- First gear of a toy gearbox, driven by a small 3 V motor at 12,900 rpm.
- Datum: the motor's front face, distances forward along its shaft, in mm.
- Shaft: 2.0, knurled, ends at 9.5. A 6 mm boss surrounds it up to 1.6.
- Driven wheel: acetal, 29 teeth, module 0.5, 20 degrees, shifted in by 0.3 module; centres 10 apart; teeth from 2.9 to 5.3.
- A second wheel, 15.2 across, turns 10 from the motor's axis on the other side, from 5.95 to 8.35. It must not be touched.
- A third wheel, also 15.2 across, turns on the driven wheel's axis, from 9.0 to 11.4. It must not be touched either.
- The motor goes in with this gear already on, through a hole 7.3 across.
- Torque: 0.8 mN m, and 1.2 when the output jams.
- The buyer fits it with hand tools and may take it off to change the speed.
- 30,000 a year.

Centres of 10 mm with a 29-tooth wheel leave 11 teeth. So few would be weak at the root, so they are shifted out by 0.3 module, matching the wheel. The tip is 6.8 mm across and passes the 7.3 mm hole.

The teeth run from 2.3 to 5.1 mm and stop 0.85 mm short of the second wheel. Beyond them only a 4.0 mm hub goes on. The tips of the second and third wheels come within 2.4 mm of the axis, so the hub clears them by 0.4 mm.

The hub makes the socket 7.2 mm deep. Its 1.94 mm bore grips the knurl over that length, and a 0.8 mm floor stops the shaft's end, so the teeth land in the right place without measuring. A 1.0 mm eye through the floor lets a thin pin push the gear off again.

Nylon is tough enough to be pressed on a knurl and runs well on acetal. It is injection moulded.

CAD program (CadQuery, mm):

```python
"""Pinion for the gearbox's 700:1 ratio, pressed on teeth first until the motor's shaft bottoms in it; through the eye it can be pushed off again.

z = 0 is the hub's free end, 10.3 ahead of the motor's front face; z runs back towards the motor.
"""

from math import acos, cos, pi, radians, sin, tan
import cadquery as cq

DRAFT = 0.6
PRESS = 0.06  # on the diameter of a bore that grips, in nylon and acetal
LEAD_IN = 0.3
MODULE, PRESSURE_ANGLE = 0.5, 20
PINION_TEETH = 11
SHIFT = 0.3  # in modules: the pinion out, its acetal wheel in
THINNING = 0.04  # of each tooth: twice this is the backlash, before the tooth force takes up the play in the wheel's bore
PINION_WIDTH, PINION_HUB_D, PINION_LENGTH, PINION_EYE = 2.8, 4.0, 8.0, 1.0
SOCKET_FLOOR = 0.8  # the pinion is pressed on until the shaft's end meets this
SHAFT_D = 2.0


def polar(r, angle):
    return r * cos(angle), r * sin(angle)


def tooth_outline(teeth, module, pressure_angle, thickness, root, foot, tip, turn=0.0):
    """Involute teeth whose roots are round up to `foot`, the first at `turn`; each flank is one arc through three points of the involute."""
    alpha = radians(pressure_angle)
    pitch = module * teeth / 2
    base = pitch * cos(alpha)

    def half_angle(r):
        roll = acos(min(base / r, 1))
        return thickness / 2 / pitch + tan(alpha) - alpha - tan(roll) + roll

    start = max(base, foot)
    flank = [(r, half_angle(r)) for r in (start, 0.6 * start + 0.4 * tip, tip)]
    step, shoulder = 2 * pi / teeth, half_angle(start)
    outline = cq.Workplane("XY").moveTo(*polar(foot, turn - shoulder))
    for middle in (turn + k * step for k in range(teeth)):
        rising = [polar(r, middle - a) for r, a in flank]
        falling = [polar(r, middle + a) for r, a in reversed(flank)]
        if start > foot:
            outline = outline.lineTo(*rising[0])
        outline = (
            outline.threePointArc(rising[1], rising[2])
            .threePointArc(polar(tip, middle), falling[0])
            .threePointArc(falling[1], falling[2])
        )
        if start > foot:
            outline = outline.lineTo(*polar(foot, middle + shoulder))
        outline = outline.threePointArc(polar(root, middle + step / 2), polar(foot, middle + step - shoulder))
    return outline.close()


def gear_outline(teeth, shift, addendum=1.0):
    """A spur gear of the train, its first tooth on +x."""
    middle = MODULE * (teeth / 2 + shift)
    thickness = MODULE * (pi / 2 + 2 * shift * tan(radians(PRESSURE_ANGLE))) - THINNING
    return tooth_outline(teeth, MODULE, PRESSURE_ANGLE, thickness, middle - 1.25 * MODULE, middle - MODULE, middle + addendum * MODULE)


hub = PINION_LENGTH - PINION_WIDTH
hub_end = PINION_HUB_D / 2 - hub * tan(radians(DRAFT))
teeth = gear_outline(PINION_TEETH, SHIFT).extrude(PINION_WIDTH).translate((0, 0, hub))

gear = (
    cq.Workplane("XZ")
    .polyline([(0, 0), (hub_end, 0), (PINION_HUB_D / 2, hub), (0, hub)])
    .close()
    .revolve(360, (0, 0, 0), (0, 1, 0))
    .union(teeth)
)
gear = (
    gear.faces(">Z")
    .workplane(origin=(0, 0, PINION_LENGTH))
    .cskHole(SHAFT_D - PRESS, SHAFT_D + 2 * LEAD_IN, 90, depth=PINION_LENGTH - SOCKET_FLOOR)
)
gear = gear.faces(">Z").workplane(origin=(0, 0, PINION_LENGTH)).hole(PINION_EYE)

result = gear
```
